A 1 V solar motor drives a model car through small gears. This is the first one, on the motor shaft.

Axial positions are from the rail face that the shaft comes through.

- Shaft: plain steel, 2 mm, ending at 5.4 mm.
- Mating gear: nylon, 42 teeth, module 0.5, 20° pressure angle, teeth shifted inward by 0.3 module and thinned by a further 0.1 mm for backlash, 21.7 mm over the tips, on an axis 13.5 mm away. With its float, its teeth lie anywhere from 0.5 to 4.1 mm.
- Reduction in this mesh: 3.5 to 1.
- The nylon can swell by 0.7 % in damp storage, and the mesh must not jam.
- Worst torque, when a child shoves the car: 6.4 mN m.
- A pupil fits it by hand, without glue.
- 3,000 a year.

The ratio asks for 42 / 3.5 = 12 teeth. At 20° a standard gear below 17 teeth is undercut, so the teeth are shifted outward by 0.3 module; (17 - 12) / 17 = 0.29 is the least that avoids it. The mating gear's teeth are shifted inward by as much, which leaves room for this at the 13.5 mm centres.

The roots are 1.35 modules deep. Tip to root there is 13.5 - 10.85 - 2.475 = 0.175 mm, and swelling uses 0.08 of it. Between the flanks it uses 2 x 0.007 x 10.5 x tan 20° = 0.05 mm of the 0.1 mm backlash.

The face is 4.5 mm wide, from 0.5 to 5.0 mm, so the floating gear keeps its full width in mesh, bar the 0.1 mm that the rotor can shift. The shove puts 6.4 / 3 = 2.1 N on a tooth, about 5 MPa.

It is moulded in acetal, which slides well on nylon. The bore is 1.9 mm with four shallow flutes. They leave four ribs that crush on the shaft, so the hub is stretched much less than by a full ring. A 0.3 mm lead-in starts it straight. The force to press it on by hand and the grip under 6.4 mN m are to be tested.

CAD program (build123d, mm):

```python
"""Pinion. z = 0 is its end toward the rail, 0.5 mm from the rail's face, and has the lead-in."""

from math import acos, cos, pi, radians, sin, tan
from build123d import *

LEAD_IN = 0.3
MODULE = 0.5
PRESSURE_ANGLE = 20
ROOT_R = 0.2
DEDENDUM = 1.35  # in modules: the tips stay clear of the round roots when the nylon gear has swollen
PINION_TEETH = 12
PINION_SHIFT = 0.3
PINION_W = 4.5
PINION_BORE = 1.9
FLUTES, FLUTE_R, FLUTE_DEPTH = 4, 0.7, 0.1  # they leave four crush ribs, a fifth of the bore, so the hub stretches 1 %
BASE = (Align.CENTER, Align.CENTER, Align.MIN)


def spur(teeth, shift=0.0, backlash=0.0, gap_on_x=False):
    """The face of an involute spur gear with round roots, and a tooth or a gap on +x."""
    alpha, pitch = radians(PRESSURE_ANGLE), MODULE * teeth / 2
    base, tip, root = pitch * cos(alpha), pitch + MODULE * (1 + shift), pitch - MODULE * (DEDENDUM - shift)
    space = MODULE * (pi / 2 - 2 * shift * tan(alpha)) + backlash
    start, end = max(base, root + ROOT_R), tip + MODULE / 10

    def flank(r, side):
        roll = acos(base / r)
        angle = space / (2 * pitch) - tan(alpha) + alpha + tan(roll) - roll
        return (r * cos(angle), side * r * sin(angle))

    with BuildSketch() as gap:
        with BuildLine():
            for side in (-1, 1):
                Spline(*[flank(start + (end - start) * share, side) for share in (0, 0.15, 0.4, 0.7, 1)])
            for r, apex in ((start, root), (end, end)):
                ThreePointArc(flank(r, -1), (apex, 0), flank(r, 1))
        make_face()
    with BuildSketch() as gear:
        Circle(tip)
        with PolarLocations(0, teeth, start_angle=0 if gap_on_x else 180 / teeth):
            add(gap.sketch, mode=Mode.SUBTRACT)
    return gear.sketch


teeth = spur(PINION_TEETH, PINION_SHIFT, gap_on_x=True)
with BuildPart() as pinion:
    extrude(teeth, PINION_W, dir=(0, 0, 1))
    with BuildSketch():
        Circle(PINION_BORE / 2)
        with PolarLocations(PINION_BORE / 2 + FLUTE_DEPTH - FLUTE_R, FLUTES, start_angle=45):
            Circle(FLUTE_R)
    extrude(amount=PINION_W, mode=Mode.SUBTRACT)
    Cone(PINION_BORE / 2 + LEAD_IN, PINION_BORE / 2 - LEAD_IN, 2 * LEAD_IN, align=BASE, mode=Mode.SUBTRACT)

result = pinion.part
```
